- Finishes the cooling-air inlet on the front of a robot's tail unit and keeps fingers out of the fan.
- Wall: flat, 2.4 mm thick, with a round hole of 27.6 mm. The hole has a 0.5 mm chamfer outside and runs on as a duct behind the wall.
- Fan: its rotor begins about 8 mm behind the wall's outer face. It moves little air against resistance, so most of the opening must stay free.
- Room: up to 4 mm may stand out in front, and 36 mm across.
- Load: a fingertip's push; no other force.
- Dry indoor air with some dust.
- 2 a year.

Fingers and airflow pull in opposite directions, so I use as few bars as will do. Three bars, 1.4 mm wide and 7 mm apart, leave gaps of at most 5.6 mm, too narrow for a fingertip. They cover about a fifth of the 24.5 mm bore.

The bars are 2 mm deep and flush with the rim, so the rotor stays about 8 mm behind them. The rim is 33 mm across and 2 mm high, and it hides the hole's chamfered edge.

Behind it a spigot of 27.3 mm diameter enters the hole by 2 mm. With 0.15 mm play on each side it centres the ring and leaves a film for glue, which is enough for a part that only meets a finger's push.

It is printed in ABS on its outer face, spigot upward. The bars then lie on the print bed and need no supports.

The model, in CadQuery:

```python
"""Inlet ring. The round rim of the tail unit's air inlet; its bars keep fingers out of the fan."""

import math
import cadquery as cq

SLIP = 0.15  # on each side of a printed spigot
LEAD = 0.5  # chamfer on the rim's front edge
INLET_RIM = (33, 2)
INLET_D = 27.6
INLET_BARS, INLET_PITCH = 3, 7

(rim, height), spigot = INLET_RIM, INLET_D / 2 - SLIP
bore = spigot - 1.4
ring = (
    cq.Workplane("XZ")
    .polyline([(bore, height), (rim / 2 - LEAD, height), (rim / 2, height - LEAD), (rim / 2, 0), (spigot, 0), (spigot, -height), (bore, -height)])
    .close()
    .revolve(360, (0, 0), (0, 1))
)
for k in range(INLET_BARS):
    y = (k - (INLET_BARS - 1) / 2) * INLET_PITCH
    bar = (
        cq.Workplane("XY")
        .center(0, y)
        .rect(2 * math.sqrt(spigot ** 2 - y ** 2), 2 * 0.7)
        .extrude(height)
    )
    ring = ring.union(bar)

result = ring
```
